The power button of a household appliance sits in a sloping front wall and works a small switch behind it. Its visible face is 16 mm across, and the wall there leans 22° to the right and 41° upward. The wall is 2.5 mm thick and rounded, and the button slides straight back in a hole of about 17.4 mm. Depths run along this travel, from the wall's outer skin at the middle of the hole. The switch's knob waits 27.4 mm behind, needs 1.6 N and clicks after 0.25 mm; past the click, only the circuit board under the switch gives. A fixed plate with a 3.6 mm hole in line with the knob has its front face 23.2 mm behind. A hard thumb must not crush the switch, the button must not fall out, and a lamp behind it should show. Indoor use with damp hands; 50,000 a year.

A cap that follows the slope but travels straight back solves the odd angle: the face is cut to the wall's lean, while the sides and the stem lie along the travel. It draws from the mould the same way.

I choose PC in a dark tint, so that the lamp can show through a face 1.5 mm thick. The face stands 0.2 mm proud, with a 0.7 mm round on its edge. A wider flange behind the wall keeps the cap in.

A stem 2.8 mm thick passes through the plate and stops 0.2 mm short of the knob, so the switch is never preloaded. Two ribs on the stem reach the plate after 0.7 mm: 0.2 mm of play, 0.25 mm to the click and 0.25 mm beyond, in which the switch's board bends. After that the plate takes whatever more the thumb gives, and the switch bears only the force that bends its board by 0.25 mm. I have yet to check that force against the switch's limit.

The part in build123d (millimetres):

```python
"""Button."""

import math
from build123d import *

def sind(angle):
    return math.sin(math.radians(angle))


def cosd(angle):
    return math.cos(math.radians(angle))


def tand(angle):
    return math.tan(math.radians(angle))


DRAFT = 0.6
PLAY = 0.2
FAR = 700
BUTTON_AT, BUTTON_D, BUTTON_LEAN = (120, -222.4, 212.5), 16, (22, 41)  # lean: to the right, upward
DISC_D = 10
PANEL_Y, CARRIER_Y, CARRIER_T = -190, -197, 2.2  # the face of the switch's board; the fixed plate's back and its thickness
TACT_H = 5
TACT_CLICK = 0.25
TACT_OVER = 0.25  # the button's stop lies this far past the click
TACT_STROKE = PLAY + TACT_CLICK + TACT_OVER
BUTTON_ROUND = 0.7
TO_FRONT = Rot(90, 0, 0)


def stud(d, h, draft=DRAFT):
    """A drafted round, d across at z = 0, that narrows toward h (downward if h is negative)."""
    return Solid.make_cone(d / 2, d / 2 - abs(h) * tand(draft), abs(h), Plane.XY if h > 0 else Plane((0, 0, 0), z_dir=(0, 0, -1)))


def slab(w, l, h, corner=0, draft=DRAFT):
    """A drafted block, w by l at z = 0, that narrows toward h."""
    if not corner:
        return prism(oblong((w, l)), h, draft)
    lean = abs(h) * tand(draft)
    with BuildPart() as block:
        for z, less in ((0, 0), (h, lean)):
            with BuildSketch(Plane.XY.offset(z)):
                RectangleRounded(w - 2 * less, l - 2 * less, corner - less)
        loft(ruled=True)
    return block.part


def oblong(size):
    return [(s * size[0] / 2, t * size[1] / 2) for s, t in ((-1, -1), (1, -1), (1, 1), (-1, 1))]


def prism(points, h, draft=DRAFT):
    """A drafted prism on a counter-clockwise polygon at z = 0, that narrows toward h."""
    corners, lean, far = [Vector(*p) for p in points], abs(h) * tand(draft), []
    for before, here, after in zip(corners[-1:] + corners, corners, corners[1:] + corners[:1]):
        a, b = (Vector(0, 0, 1).cross(way).normalized() for way in (here - before, after - here))
        far.append(here + (a + b) * (lean / (1 + a.dot(b))) + Vector(0, 0, h))
    return Solid.make_loft([Wire.make_polygon(corners), Wire.make_polygon(far)], ruled=True)


def span(x=(-FAR, FAR), y=(-FAR, FAR), z=(-FAR, FAR)):
    """A box between limits."""
    x, y, z = sorted(x), sorted(y), sorted(z)
    return Solid.make_box(x[1] - x[0], y[1] - y[0], z[1] - z[0], Plane((x[0], y[0], z[0])))


def leaning(at, lean, back=0):
    """The plane that touches the front wall at a place, or one that lies behind it."""
    normal = Vector(sind(lean[0]) * cosd(lean[1]), -cosd(lean[0]) * cosd(lean[1]), sind(lean[1]))
    return Plane(Vector(at) - normal * back, z_dir=normal)


def behind(plane):
    return plane.location * span((-60, 60), (-60, 60), (-60, 0))


CAP_WALL, CAP_BACK = 1.5, {BUTTON_D: 5.65, DISC_D: 3.5}  # a cap's wall; from the skin to its flange


def cap(d, lean, proud, wall):
    """A hollow cap about y with a leaning face, and a flange that lies behind the front wall; its origin lies on the wall's skin, behind the middle of its face."""
    here, flange = (0, 0, 0), CAP_BACK[d]
    with BuildPart() as piece:
        add(Pos(0, 25, 0) * TO_FRONT * stud(d + 0.5, 40) & behind(leaning(here, lean, -proud)))
        add(Pos(0, 25, 0) * TO_FRONT * stud(d + 4.7, 40) & behind(leaning(here, lean, flange)))
        add(behind(leaning(here, lean, flange + CAP_WALL)), mode=Mode.SUBTRACT)
        add(Pos(0, 25, 0) * TO_FRONT * stud(d + 0.5 - 2 * wall, 40) & behind(leaning(here, lean, wall - proud)), mode=Mode.SUBTRACT)
    return piece.part


tip = PANEL_Y - TACT_H - PLAY - BUTTON_AT[1]
with BuildPart() as button:
    add(cap(BUTTON_D, BUTTON_LEAN, 0.2, CAP_WALL))
    fillet(button.faces().sort_by_distance((0, -1, 1))[0].edges(), BUTTON_ROUND)
    add(Pos(0, tip, 0) * TO_FRONT * stud(2.8, tip + 4, -DRAFT) & behind(leaning((0, 0, 0), BUTTON_LEAN, 0.6)))  # stem
    shoulder = CARRIER_Y - CARRIER_T - TACT_STROKE - BUTTON_AT[1]
    add(Pos(0, shoulder, 0) * TO_FRONT * slab(7, 1.2, shoulder + 6, 0, -DRAFT) & behind(leaning((0, 0, 0), BUTTON_LEAN, 0.6)))  # stop ribs

result = button.part
```
